To change the batteries of a guided cart, one person must be able to take off a single cover, above the batteries and electrics at the tail.

Interfaces, with x from the cart's front panel, y from the centreline and z from the floor:
- The opening runs from x = 840.5 to the tail at 1,550. The cart's sides and rear wall end at z = 198, with outer faces at y = ±235.
- Four M4 standoffs at x 860.5 and 1,530, y ±218, end at z = 218.
- The next cover ends at x = 839.5, top at z = 220. Its seam strip reaches 11 under this one.
- The battery clamp's screw head comes up to z = 215.2.
- A folding handle has two M4 screws from below, at x 1,360, y -105 and 5.
- A service opening for a 16 mm snap plug is at x 1,111, y 195.

Wet cloths and hands reach it daily. 200 a year.

One cover over the whole opening means four screws and one lift. Laser-cut and folded DC01 of 2 mm makes it about 5.7 kg, which one person can handle by the folding handle.

The top is 709.5 x 462. Both long sides and the rear end fold down 22 to the frame, so the tail is covered on three sides. The front end has no fold, because it lies on the neighbour's seam strip. A rear fold that ends at its bend relief, at y = ±226, would leave a slit 3 wide and a notch of 5 x 5 above it open at each rear corner, and a wet cloth could drip through them toward the electrics. So the blank's rear fold runs on to y = ±228.5, within 0.5 of the sides, and its relief where the bends meet is kept to 3 across. Both corners are then TIG welded shut over a copper bar and ground flush before coating. The model shows them closed.

On its standoffs the underside is at z = 218, which clears the clamp's screw by 2.8. Holes of 4.5 take the four cover screws and the two handle screws, and one of 16 takes the plug. The outline is broken by 0.3 for bare hands, and so are the edges of the two ground corners, which the model leaves sharp. Then the lid is powder coated.

The model, in CadQuery:

```python
"""Rear lid. x and y are the cart's; z = 0 is the top edge of the cart's sides, 198 above the floor."""

import cadquery as cq

CLEAR = {4: 4.5}  # clearance holes

BODY_L = 1550
LID_T = 2
EDGE_BREAK = 0.3  # brushed onto the cut edges of large sheet pieces that a hand meets
LID_HALF, LID_RISE = 231, 20
LID_SPAN = (840.5, BODY_L)  # the rear lid alone frees both batteries
LID_SCREW_IN, LID_SCREW_Y = 20, 218
LID_SCREWS = [
    (x, y)
    for x in (LID_SPAN[0] + LID_SCREW_IN, LID_SPAN[1] - LID_SCREW_IN)
    for y in (-LID_SCREW_Y, LID_SCREW_Y)
]
SMALL_PLUG, SMALL_PLUG_D = (1111, 195), 16
HANDLE_AT = (1360, -50)
HANDLE_PITCH = 110
HANDLE_SCREWS = [(HANDLE_AT[0], HANDLE_AT[1] + y) for y in (-HANDLE_PITCH / 2, HANDLE_PITCH / 2)]


def rounded(length, half, height, r):
    """A block whose top is rounded toward both sides and toward the rear end."""
    return (
        cq.Workplane("XY", origin=(LID_SPAN[0], 0, 0))
        .box(length, 2 * half, height, centered=(False, True, False))
        .faces(">Z")
        .edges("not <X")
        .fillet(r)
    )


# A top with both sides and the rear end folded down, with inside radii of one thickness.
# The corners between them are drawn as welded shut and ground flush.
lid_l = LID_SPAN[1] - LID_SPAN[0]
lid = rounded(lid_l, LID_HALF, LID_RISE + LID_T, 2 * LID_T).cut(
    rounded(lid_l - LID_T, LID_HALF - LID_T, LID_RISE, LID_T)
)

lid = (
    lid.faces(">Z")
    .workplane(origin=(0, 0, 0))
    .pushPoints(LID_SCREWS + HANDLE_SCREWS)
    .hole(CLEAR[4])
    .pushPoints([SMALL_PLUG])
    .hole(SMALL_PLUG_D)
)

# the long edges of the open front end and of the foot, not the short ones across the sheet
result = (
    lid.faces("<X or <Z")
    .edges()
    .filter(lambda edge: edge.Length() > 1.1 * LID_T)
    .chamfer(EDGE_BREAK)
)
```
